The free end of a robot's beam is at the operator's side and needs a smooth white closure that a person can bump into.

- The beam is a steel tube, 200 × 200 mm, corners rounded 12 mm.
- A steel plate 187.6 mm square, corners rounded 6 mm, is welded into the tube's end and stands 12 mm out of it, on its centre.
- The plate has four M4 threads, two in its upper and two in its lower edge, 6 mm out from the tube's end and 55 mm either side of the middle. Their axes lean 3° toward the free end. They take M4 × 12 button screws with a 1 mm soft washer under each head.
- Room: no wider or higher than the tube, and up to 130 mm beyond its end.
- The hall varies by about 30 K; oil mist is present.
- 300 a year, with very little money for tools.

At 300 a year an injection mould would not pay, while a vacuum-forming tool is a simple block. So this is a formed ABS shell with a 2.5 mm wall, trimmed and drilled.

All four sides have 3° of draft to release from the tool, which also matches the lean of the threads, so the screw heads sit flat. Inside, the screws draw the shell's upper and lower walls onto the outer edges of the steel plate. The shell's mouth is 195 mm square, inside the tube's outline, and starts 0.5 mm from the tube so that the trimmed edge need not be exact.

The end leans 12° and reaches about 110 mm at the top. Its upright corners have a 60 mm radius and the other edges 7.5 mm, which is kind to elbows and lets the sheet stretch evenly.

ABS grows more than steel: over the 110 mm between screws and 30 K, about 0.2 mm. The 4.5 mm holes allow that.

The inside measures 188.6 mm at the plate's outer edges, which leaves 0.5 mm of play on every side. Without it the cap would often not go on: at 3° of draft a shell 0.1 mm too tight on each side stops 2 mm short, and the holes allow only 0.25 mm. 30 K of cold shrinks the shell about 0.4 mm more than the plate and so takes 0.2 mm of the play on each side; 0.3 mm is left for paint and for the spread of forming.

The plate's weld lies in the corner that the mouth covers, where the shell leaves only 0.5 to 1 mm, so a 3 mm bead would keep the cap from seating. The beam's designer is therefore asked for a 2 mm chamfer on the tube's inner edge, with the weld sunk in it and dressed flush before the beam is painted.

CAD program (CadQuery, mm):

```python
"""Beam cap."""

import math
import cadquery as cq

CLEAR = {3: 3.4, 4: 4.5, 5: 5.5, 6: 6.6, 8: 9, 10: 11, 16: 17.5, 20: 22}
LEAD_IN, FIT, SEAM = 0.5, 0.4, 0.5  # edges no farther than this from the mouth's plane are not rounded; play of a plate that is welded in; gap at a trimmed edge


def both(middle, offset):
    return (middle - offset, middle + offset)


SOFT_T = 1
BEAM_W = 200
BEAM_WALL = 6
BEAM_X = (-480, 2080)
PLUG_PLATE = BEAM_W - 2 * BEAM_WALL - FIT
PLUG_PLATE_T = 12
CAP_WALL, CAP_DRAFT, CAP_TIP, CAP_LEAN, CAP_R, CAP_EDGE = 2.5, 3, 2194, 12, 60, 5
CAP_PLAY = 0.5  # on each side of the plate, for paint, forming and cold; the screws close it above and below


def leaning_end(width, length, height, draft, lean, corner):
    """A body that narrows along +x by the draft to an end with round corners; the end leans back as it goes down from z = 0."""
    rise, slope = math.tan(math.radians(draft)), math.tan(math.radians(lean))
    plans = []
    for z in height:
        tip = length + z * slope
        side = width / 2 - tip * rise
        plan = (
            cq.Sketch()
            .polygon([(0, -width / 2), (tip, -side), (tip, side), (0, width / 2), (0, -width / 2)])
            .vertices(">X")
            .fillet(corner)
        )
        plans.append(plan.moved(cq.Location(cq.Vector(0, 0, z))))
    return cq.Workplane("XY").placeSketch(*plans).loft(ruled=True)


def drafted_cap(width, length, height, draft, lean, corner, edge):
    """The leaning end, drafted on top and underneath, with rounded edges."""
    rise = length * math.tan(math.radians(draft))
    profile = (
        cq.Workplane("XZ")
        .polyline([
            (0, height[0]),
            (2 * length, height[0] + 2 * rise),
            (2 * length, height[1] - 2 * rise),
            (0, height[1]),
        ])
        .close()
        .extrude(width, both=True)
    )
    return (
        leaning_end(width, length, (height[0] - 1, height[1] + 1), draft, lean, corner)
        .intersect(profile)
        .faces("<Z or >Z")
        .edges()
        .filter(lambda e: e.Center().x > LEAD_IN)
        .fillet(edge)
    )


def beam_cap_body(inset=0):
    """The cap's outside, or what lies so far within it; it opens toward -x."""
    half = PLUG_PLATE / 2 + CAP_PLAY + PLUG_PLATE_T * math.tan(math.radians(CAP_DRAFT)) + CAP_WALL - inset
    length = CAP_TIP - BEAM_X[1] - BEAM_W / 2 * math.tan(math.radians(CAP_LEAN)) - inset
    return drafted_cap(2 * half, length, both(0, half), CAP_DRAFT, CAP_LEAN, CAP_R - inset, CAP_EDGE + CAP_WALL - inset)


# Clearance holes for the M4 screws, square to the drafted top and underside
tilt = math.radians(CAP_DRAFT)
screw_plane = cq.Plane(
    origin=(PLUG_PLATE_T, 0, PLUG_PLATE / 2),
    xDir=(math.cos(tilt), 0, -math.sin(tilt)),
    normal=(math.sin(tilt), 0, math.cos(tilt)),
)
holes = (
    cq.Workplane(screw_plane)
    .workplane(offset=-1)
    .pushPoints([(-PLUG_PLATE_T / 2, y) for y in both(0, 55)])
    .circle(CLEAR[4] / 2)
    .extrude(CAP_WALL + SOFT_T + 2)
)

# The mouth is trimmed back by the seam
trim = cq.Workplane("YZ", origin=(-1, 0, 0)).rect(2 * BEAM_W, 2 * BEAM_W).extrude(SEAM + 1)

result = (
    beam_cap_body()
    .cut(beam_cap_body(CAP_WALL))
    .cut(trim)
    .cut(holes)
    .cut(holes.mirror("XY"))
)
```
